The body of a robot's two-jaw gripper. Datum: 2 mm behind the middle of the wrist's end face, at wrist pivot height; distances ahead and up, in mm.

- Wrist: 20 wide, entering 2 deep, with M5 threads 11 and 30 up.
- Jaws: two upright 10 mm pins, 42.5 apart and 52 ahead. Each turns in two flanged bushes, 12 outside, flange 1. The jaws' faces are at heights 2 and 47.
- Motor deck: underside at 68; M4 screws from below at 20 either side, 4.8 ahead; 4 mm dowels at 12.5 either side, 5 ahead.
- Drive shaft: 10 mm, coming down from the deck 25.9 ahead and 3 left of centre, seen from behind. Its end needs a bush, 12 outside and 8 long, below height 47.
- Loads: 12 Nm a jaw; 20 N held 140 ahead; an 85 N side knock at the tips, 206 ahead.
- Outdoors; one a year.

Three parallel axes carry meshing gears, so their seats belong in one solid piece: a block of 6061, milled, with the pivots bored in one set-up.

The body is 42.4 mm high. That is the 45 mm between the jaws' faces, less two bush flanges and 0.3 mm play at each end. Bushes at top and bottom thus stand as far apart as the jaws allow. Bosses of 11 mm radius surround the pins. Between them a throat 20.5 mm wide reaches back to 45 mm, and there the long M5 screws to the wrist find their seat.

A slot 20.1 mm wide and 2 mm deep in the rear face takes the wrist's end, so the screws need not locate the gripper sideways. The side knock, 17.5 Nm at this face, pulls about 1.8 kN on two M5 screws.

At the back, a wall 9 mm thick and 50 mm wide rises to 68 mm and carries the deck. The palm is powder coated, with the seats, the dowel holes and the wrist's slot masked: 0.06 mm or more of coat on each side of the slot would use up its 0.1 mm of play.

CAD program (CadQuery, mm):

```python
"""Palm."""

import math
import cadquery as cq

EDGE_BREAK = 0.8
DOWEL_HOLE_L = 9
SMALL_PIVOT = (6, 10, 12)
BLOCK_T = 20
TOOL_TONGUE = 2
TOOL_SCREWS = (11, 30)
GRIP_MODULE, JAW_TEETH, GRIP_PINION_TEETH, GRIP_PINION_ANGLE = 1.25, 34, 17, 125
JAW_U, JAW_W = GRIP_MODULE * JAW_TEETH / 2, -52
PALM_Z, PALM_HALF, PALM_WALL, PALM_BOSS_R, PALM_THROAT, PALM_BLEND = (3.3, 45.7), 25, 9, 11, -45, 3
THROAT_R = 5.5
DECK_AT = 68
DECK_SCREWS = (20, -4.8)
DECK_DOWELS = (12.5, -5)
DECK_SINK = (7.5, 2)
PINION_BUSH = (12, 8)
CLEAR = {3: 3.4, 4: 4.5, 5: 5.5, 6: 6.6, 8: 9, 12: 13}
LEAD_IN = 0.4
SMALL_DOWEL_D = 4


def polar(r, angle):
    return cq.Vector(r * math.cos(math.radians(angle)), r * math.sin(math.radians(angle)))


def heading(v):
    return math.degrees(math.atan2(v.y, v.x))


def seat(places, d, depth=None):
    """A fitted bore with its lead-in."""
    return places.cskHole(d, d + 2 * LEAD_IN, 90, depth)


JAW_AT = cq.Vector(JAW_U, JAW_W)
GRIP_MOTOR_AT = JAW_AT + polar(GRIP_MODULE * (JAW_TEETH + GRIP_PINION_TEETH) / 2, GRIP_PINION_ANGLE)
DECK_SCREW_PLACES, DECK_DOWEL_PLACES = ([(way * x, y) for way in (-1, 1)] for x, y in (DECK_SCREWS, DECK_DOWELS))

# where the flank from the wall's corner touches the boss
flank = cq.Vector(PALM_HALF, -PALM_WALL) - JAW_AT
touch = JAW_AT + polar(PALM_BOSS_R, heading(flank) - math.degrees(math.acos(PALM_BOSS_R / flank.Length)))
throat_half = JAW_U - PALM_BOSS_R
front = JAW_W - PALM_BOSS_R

top = cq.Workplane("XY", origin=(0, 0, PALM_Z[1]))
deck = cq.Workplane("XY", origin=(0, 0, DECK_AT))
back = cq.Workplane("ZX")
# seen from below, so y is reversed
bottom = cq.Workplane(cq.Plane((0, 0, PALM_Z[0]), (1, 0, 0), (0, 0, -1)))

palm = (
    cq.Workplane("XY", origin=(0, 0, PALM_Z[0]))
    .moveTo(-PALM_HALF, 0)
    .lineTo(-PALM_HALF, -PALM_WALL)
    .lineTo(-touch.x, touch.y)
    .tangentArcPoint((-JAW_U, front), relative=False)
    .lineTo(-throat_half, front)
    .lineTo(-throat_half, PALM_THROAT - THROAT_R)
    .tangentArcPoint((-throat_half + THROAT_R, PALM_THROAT), relative=False)
    .lineTo(throat_half - THROAT_R, PALM_THROAT)
    .tangentArcPoint((throat_half, PALM_THROAT - THROAT_R), relative=False)
    .lineTo(throat_half, front)
    .lineTo(JAW_U, front)
    .tangentArcPoint((touch.x, touch.y), relative=False)
    .lineTo(PALM_HALF, -PALM_WALL)
    .lineTo(PALM_HALF, 0)
    .close()
    .extrude(PALM_Z[1] - PALM_Z[0])
)
palm = palm.union(top.center(0, -PALM_WALL / 2).rect(2 * PALM_HALF, PALM_WALL).extrude(DECK_AT - PALM_Z[1]))
palm = palm.edges("|Z").edges(">Y").fillet(PALM_BLEND)
palm = palm.faces("<Z").edges().chamfer(EDGE_BREAK)
palm = palm.cut(cq.Workplane("XY").box(BLOCK_T + 0.1, 2 * TOOL_TONGUE, 3 * DECK_AT))  # the wrist block locates in this slot

palm = seat(palm.copyWorkplane(top).pushPoints([(way * JAW_U, JAW_W) for way in (-1, 1)]), SMALL_PIVOT[2])
palm = seat(palm.copyWorkplane(bottom).pushPoints([(way * JAW_U, -JAW_W) for way in (-1, 1)]), SMALL_PIVOT[2])
palm = palm.copyWorkplane(back).pushPoints([(z, 0) for z in TOOL_SCREWS]).hole(CLEAR[5])
palm = (
    palm.copyWorkplane(bottom)
    .pushPoints([(x, -y) for x, y in DECK_SCREW_PLACES])
    .cboreHole(CLEAR[4], DECK_SINK[0], DECK_SINK[1])
)
palm = palm.copyWorkplane(deck).pushPoints(DECK_DOWEL_PLACES).hole(SMALL_DOWEL_D - 0.02, DOWEL_HOLE_L)
palm = seat(
    palm.copyWorkplane(top).pushPoints([(GRIP_MOTOR_AT.x, GRIP_MOTOR_AT.y)]), PINION_BUSH[0], PINION_BUSH[1] + 0.6
)  # carries the end of the pinion's shaft

result = palm
```
